Four KF25 joints in each leak detector need a ring that centres the two flanges, carries the O-ring and sets how far it is squeezed. One joint is the test port, opened many times a day; the others are in the line to the vacuum pump and on its exhaust, which carries warm oil mist.

From the joint's middle plane, each flange face must come to rest 1.95 mm away. Each flange is 40 mm across and has a recess 26.2 mm wide and 2.5 mm deep. The O-ring is 28 x 5 and has to stay on the ring when a joint is opened. At the test port a mesh disc, 24 mm across and 0.5 mm thick, is fixed inside the ring to catch chips.

In the vacuum joints air pressure pushes the flanges together with 0.101 × π × 16.5² = 86 N, and the clamp adds to it. Vacuum side: no trapped dirt, nothing that rusts. At 600 instruments a year we use 2,400.

The ring is a stop as well as a guide. Its web is 3.9 mm wide, and the flanges close until they meet it. The 5 mm cord is then squeezed by (5 − 3.9) / 5 = 22%, however hard the clamp is tightened.

I turn it from 304L tube in one chucking, so that lips and web run true to each other, then tumble and clean it for vacuum.

The lips are 26 mm across, 0.1 mm clear of the recess all round. They stand 2 mm out of the web on each side, which leaves 0.5 mm at the recess's floor, so they never bottom.

The web is 29.4 mm across, with a round groove 0.7 mm deep that follows the cord. The O-ring stays in it when the joint is opened.

The bore is 24 mm, which takes the mesh disc and leaves lips 1 mm thick.

The part in OpenSCAD (millimetres):

```openscad
// Centring ring.

$fn = 96;

KF_WEB = 3.9;
CENTRING = [24, 26, 29.4];  // bore, lips, web
KF_RING = [28, 5];

h = KF_WEB / 2;
bore = CENTRING[0];
lips = CENTRING[1];
web = CENTRING[2];

// Half section of a ring, as (radius, z)
module ring(bore, d, z0, z1) {
    translate([bore / 2, z0])
        square([(d - bore) / 2, z1 - z0]);
}

rotate_extrude()
    difference() {
        union() {
            ring(bore, lips, -h - 2, h + 2);
            ring(bore, web, -h, h);
        }
        translate([(KF_RING[0] + KF_RING[1]) / 2, 0])
            circle(d = KF_RING[1]);
    }
```
